A bench saw cuts many pieces to one length. This part meets the end of the bar and is set along a fixed rod.
- Rod: 10 mm diameter, parallel to the bar, its axis 14 mm below the vise bed and 14 mm in front of the fixed jaw's face.
- Bars lie on the bed against that jaw, 15 to 80 mm high.
- Bars over 45 mm high: pieces down to 15 mm long. Lower bars: down to 60 mm.
- Within 40 mm of the band, nothing thicker than 12 mm, so that the offcut can drop.
- It must lock anywhere on the rod by hand tool, swing aside and come off.
- A bar pushed against it gives 100 N along the rod.
- Dry chips and dust. 2,000 a year.

The stop needs an arm up from the rod and a thin finger toward the band. I cast both in one piece in grey iron: the shape is free, the load is small, and only two holes need machining.

The arm is 14 mm thick and parts at mid-thickness. Its finger stands 24 mm from the rod, so its axis lies 10 mm above the bed and its end meets low and tall bars alike, for pieces down to 15 mm long. It is 48 mm long and tapers from 11 to 8.5 mm, which gives draft and leaves room for the offcut. The flat of its end is about 4.5 mm across. Round bars curve away from the corner of bed and jaw, but those of 15 and 80 mm still cover 2.8 and 2.6 mm of it. For the longest pieces the stop goes on the rod the other way round, and the bar meets the arm's flat back. Tubes need this too, as they can slip over the finger or wedge on it; the arm must stay 40 mm from the band, so their pieces are at least that long.

A finger 58 mm from the rod would meet only tall bars, and let those up to 38 mm high pass under it to the arm. Bars from 38 to 42 mm high, the common 40 mm among them, would do neither. Its underside would rise from 38.5 to 39.75 mm above the bed and its tip is rounded by 2 mm, so their top edge would wedge there and the length would not be sure.

Flat bars on edge, under 14 mm thick, can wedge beside the finger or slip past it with the arm upright. For these bars the arm must be locked 25° over toward the fixed jaw, and the saw's manual must say so. The finger's axis then lies 14 - 24 x sin 25° = 3.9 mm in front of the jaw's face and 24 x cos 25° - 14 = 7.8 mm above the bed, and its end meets bars from 3 mm thick.

The bore is 10.1 mm, for a sliding fit on the rod. An M6 thread from the side takes the locking screw. At the bore about 12 x 14 mm of iron remains: 100 x 24 / 392 = 6 MPa, which is low for grey iron. Edges are rounded by 1.5 mm, and the casting is painted.

The part in build123d (millimetres):

```python
"""Stock stop. z runs along the rod, toward the band."""

from math import asin, cos, degrees, radians, sin
from build123d import *

X, Y, Z = Vector(1, 0, 0), Vector(0, 1, 0), Vector(0, 0, 1)
CUT = Mode.SUBTRACT
DRAFT = 1.5
ROD_D = 10
STOP_T = 14
STOP_ARM = 26  # the finger, 2 mm nearer the rod, is low enough to meet bars of every height
STOP_R = 11
STOP_BORE = ROD_D + 0.1


def aim(at, way, across=None):
    """The place at a point whose z axis points along way."""
    way = Vector(way).normalized()
    return Plane(at, across or (Y.cross(way) if abs(way.Y) < 0.9 else way.cross(Z) * way.Y), way).location


def polar(r, angle, z=0):
    return Vector(r * cos(radians(angle)), r * sin(radians(angle)), z)


def point(frame, x=0, y=0, z=0):
    return (frame * Pos(x, y, z)).position


def way_of(frame, way=Z):
    return point(frame, *way) - frame.position


def two_rounds(r0, r1, span):
    """A sketch round two circles on the x axis and their tangents."""
    a = 90 - degrees(asin((r0 - r1) / span))
    with BuildSketch(mode=Mode.PRIVATE) as sketch:
        with BuildLine():
            near = ThreePointArc(polar(r0, a), (-r0, 0), polar(r0, -a))
            far = ThreePointArc(X * span + polar(r1, -a), (span + r1, 0), X * span + polar(r1, a))
            Line(near @ 1, far @ 0)
            Line(far @ 1, near @ 0)
        make_face()
    return sketch.sketch


def prism(sketch, zs, mode=Mode.ADD, on=Location(), taper=0):
    """Extrudes a sketch from one height to another in the frame on."""
    extrude(on * Pos(0, 0, zs[0]) * sketch, abs(zs[1] - zs[0]), way_of(on) * (1 if zs[1] > zs[0] else -1), taper=taper, mode=mode)


def parted(sketch, zs, mode=Mode.ADD, on=Location()):
    """Extrudes a sketch from the parting zs[1] to the heights below and above it, with draft."""
    with BuildPart(mode=Mode.PRIVATE) as halves:
        for end in (zs[0], zs[2]):
            prism(sketch, (zs[1], end), on=on, taper=DRAFT)
    add(halves.part, mode=mode)


def sharp_edges(part, hollow):
    """The inside corners of a part, or its ridges."""
    normals = {}
    for face in part.faces():
        for edge in face.edges():
            normals.setdefault(edge, []).append(face.normal_at(edge @ 0.5))
    sharp = {edge: pair[0] - pair[1] for edge, pair in normals.items() if len(pair) == 2 and pair[0].dot(pair[1]) < 0.9}
    return ShapeList(edge for edge, across in sharp.items() if part.solid().is_inside(edge @ 0.5 + across * 0.05) == hollow)


def inside_corners(part):
    return sharp_edges(part, hollow=True)


def boss(d, at, way, length, mode=Mode.ADD, on=Location(), tip=None):
    with Locations(on * aim(at, way)):
        if tip is None:
            Cylinder(d / 2, length, align=(Align.CENTER, Align.CENTER, Align.MIN), mode=mode)
        else:
            Cone(d / 2, tip / 2, length, align=(Align.CENTER, Align.CENTER, Align.MIN), mode=mode)


def bore(d, at, way, depth, on=Location(), tip=None):
    boss(d, at, way, depth, CUT, on, tip)


def stock_stop_casting():
    with BuildPart() as stop:
        parted(two_rounds(STOP_R, 8.5, STOP_ARM - 2), (0, STOP_T / 2, STOP_T))
        fillet(stop.edges().group_by(Axis.Z)[-1] + stop.edges().group_by(Axis.Z)[0], 1.5)
        boss(11, (STOP_ARM - 2, 0, STOP_T), Z, 48, tip=8.5)
        fillet(stop.edges().group_by(Axis.Z)[-1], 2)
        fillet(inside_corners(stop.part), 1.2)
    return stop.part


with BuildPart() as stop:
    add(stock_stop_casting())
    bore(STOP_BORE, (0, 0, 0), Z, STOP_T)
    bore(6, (0, 0, STOP_T / 2), -Y, STOP_R + 1)

result = stop.part
```
